Close a wiring box at the back of a robot's base. Fitters open it to reach plugs and a small circuit board. Origin: the box's centre line for x, its front end for y, the tray it stands on for z.

The box is 72 mm wide, 130 long and 60 high. Its floor and both ends are there; the top is open between two lips, and both long sides are open. The lips have M3 threads at x = ±24, y = 9 and 121.

The tray is 80 mm wide. On the right the base's side stands at x = 40 as far as y = 53.5. Five cables, 2.5 to 6 mm thick, come in from that side near y = 72, z = 37, through a rubber grommet that needs a 24 mm hole.

The box is earthed. It holds motor leads at 200 V, and one of the five cables is such a lead, so a metal lid must be earthed too.

Indoor dust, fingers kept out, no load. 200 a year.

One piece can close all three open sides: a U of 1.5 mm 5052 sheet, laser-cut with two bends. Lifting it bares the box from the top and both sides, so the plugs are easy to reach. The five cables stay threaded through it, so they need enough slack for it to be laid aside.

It is 78 mm wide outside. That leaves 1.5 mm between each side and the box, so it drops on without scraping, and 1 mm to the base's side. The sides end 0.5 mm above the tray, so the top lies on the lips and not on its own edges.

Four 3.4 mm holes match the threads in the lips. The 24 mm grommet hole is in the right side at y = 72, behind the end of the base, where the cables have room to bend. The lid is tumbled, since hands take hold of its edges, and then anodised. The anodised layer insulates, so under plain screw heads the lid would have no sure path to earth, and a chafed 200 V lead could make it live. Each of its four screws therefore has an M3 toothed washer under the head, which bites through to bare metal, and no thread lock. From the lid to the box's earth there may then be at most 0.1 ohm, measured on each robot before it is switched on. Lifting the lid breaks this path, so the power is cut off first.

CAD program (CadQuery, mm):

```python
"""Box lid."""

import cadquery as cq

SIDES = (-1, 1)
CLEAR = {2: 2.4, 3: 3.4, 4: 4.5, 5: 5.5, 6: 6.6}
SHEET = 1.5
BOX_SIZE = (78, 130, 60)
BOX_LIP = 14
BOX_GROMMET = (72, 37)
GROMMET = 24

LID_SPOTS = [(s * 24, y) for s in SIDES for y in (BOX_LIP - 5, BOX_SIZE[1] - BOX_LIP + 5)]  # a toothed washer under each screw's head earths the anodised lid
LID_BOTTOM = 0.5
LID_TOP = BOX_SIZE[2] + SHEET


def arch(width, top, radius):
    """A block as long as the box, with its upper long edges rounded."""
    return (
        cq.Workplane("XY", origin=(0, 0, LID_BOTTOM))
        .box(width, BOX_SIZE[1], top - LID_BOTTOM, centered=(True, False, False))
        .edges("|Y and >Z")
        .fillet(radius)
    )


# square bends of inner radius SHEET
result = (
    arch(BOX_SIZE[0], LID_TOP, 2 * SHEET)
    .cut(arch(BOX_SIZE[0] - 2 * SHEET, BOX_SIZE[2], SHEET))
    .copyWorkplane(cq.Workplane("XY", origin=(0, 0, LID_TOP)))
    .pushPoints(LID_SPOTS)
    .hole(CLEAR[3], SHEET)
    .copyWorkplane(cq.Workplane("YZ", origin=(BOX_SIZE[0] / 2, 0, 0)))
    .pushPoints([BOX_GROMMET])
    .hole(GROMMET, SHEET)
)
```
